Design the piston of a double-acting air cylinder with soft stops at both ends.

- Barrel bore 80 mm; air up to 8 bar, lightly oiled.
- The end stops are flat faces 92 mm apart. Travel is 65 mm: it touches the upper stop, but an outside stop halts it 2 mm short of the lower one.
- Behind each stop face lies a 37 mm wide recess with a 36 mm lip seal, whose edge is 5.4 mm in. Braking starts when the piston closes that seal, and should cover at least the last 4 mm.
- Rod: 15.96 mm stem, 55 mm clamped length, lower shoulder 22.9 mm across. A nut clamps the piston with 12.5 kN.
- Stock seals: O-ring 71 x 5 for the bore, guide strip 8 x 1.5, O-ring 16 x 2 at the rod's shoulder.
- Yearly need: 800.

Between the stops 92 - 65 - 2 leaves 25 mm for the piston's body. The clamped length is 55 mm, so a 15 mm spear remains for each side. One piece of 6061-T6, turned from bar, does both jobs.

The spears are 35.96 mm, with a 3 mm taper that opens the lip seals gently. Past the taper they brake over 15 - 5.4 - 3 = 6.6 mm at the top and 4.6 mm at the bottom, where the travel ends 2 mm early.

The body is 79.4 mm, so only seal and strip touch the barrel. The O-ring groove has a 71.2 mm root, which leaves 4.4 mm for the 5 mm cord, a squeeze of 12%. The strip's groove, root 77 mm, brings it out to the bore.

At the lower end a recess of 19.2 mm holds the rod's O-ring. The shoulder then bears on a ring from 19.2 to 22.9 mm, about 124 mm², at 100 N/mm² from the nut, and at most 133 with 4.0 kN of air thrust added. The alloy takes that.

The part in build123d (millimetres):

```python
"""Piston."""

from build123d import *

STROKE = 65
BARREL_L = 110
CAP_SPIGOT_H = 9
SPEAR_D = 36
SPEAR_L = 15
PISTON_D, PISTON_BORE, SPARE = 79.4, 16, 2  # an outside stop halts the piston SPARE short of the lower stop face
PISTON_T = BARREL_L - 2 * CAP_SPIGOT_H - STROKE - SPARE
PISTON_L = PISTON_T + 2 * SPEAR_L
PISTON_GROOVE, STRIP_GROOVE = (71.2, SPEAR_L + 3.5, SPEAR_L + 10), (77, SPEAR_L + 13.5, SPEAR_L + 21.7)
HUB_RECESS = (19.2, 2.7)  # O-ring 16 x 2
SPEAR_OUTLINE = [(SPEAR_D / 2 - 1, 0), (SPEAR_D / 2 - 0.02, 3), (SPEAR_D / 2 - 0.02, SPEAR_L), (PISTON_D / 2 - 0.5, SPEAR_L), (PISTON_D / 2, SPEAR_L + 0.5)]
HUB_INSIDE = [(HUB_RECESS[0] / 2, 0), (HUB_RECESS[0] / 2, HUB_RECESS[1]), (PISTON_BORE / 2 + 0.4, HUB_RECESS[1]), (PISTON_BORE / 2, HUB_RECESS[1] + 0.7)]


def turned(outline, bore=0, grooves=()):
    """A solid of revolution about z, closed at the bore, less outside grooves (root diameter, from, to)."""
    with BuildPart() as solid:
        with BuildSketch(Plane.XZ):
            with BuildLine():
                Polyline((bore / 2, outline[0][1]), *outline, (bore / 2, outline[-1][1]), close=True)
            make_face()
            for root, low, high in grooves:
                with Locations((root / 2, low)):
                    Rectangle(20, high - low, align=Align.MIN, mode=Mode.SUBTRACT)
        revolve(axis=Axis.Z)
    return solid.part


with BuildPart() as piston:
    add(turned(SPEAR_OUTLINE + [(r, PISTON_L - z) for r, z in reversed(SPEAR_OUTLINE)], PISTON_BORE, [PISTON_GROOVE, STRIP_GROOVE]))
    add(turned(HUB_INSIDE), mode=Mode.SUBTRACT)

result = piston.part
```
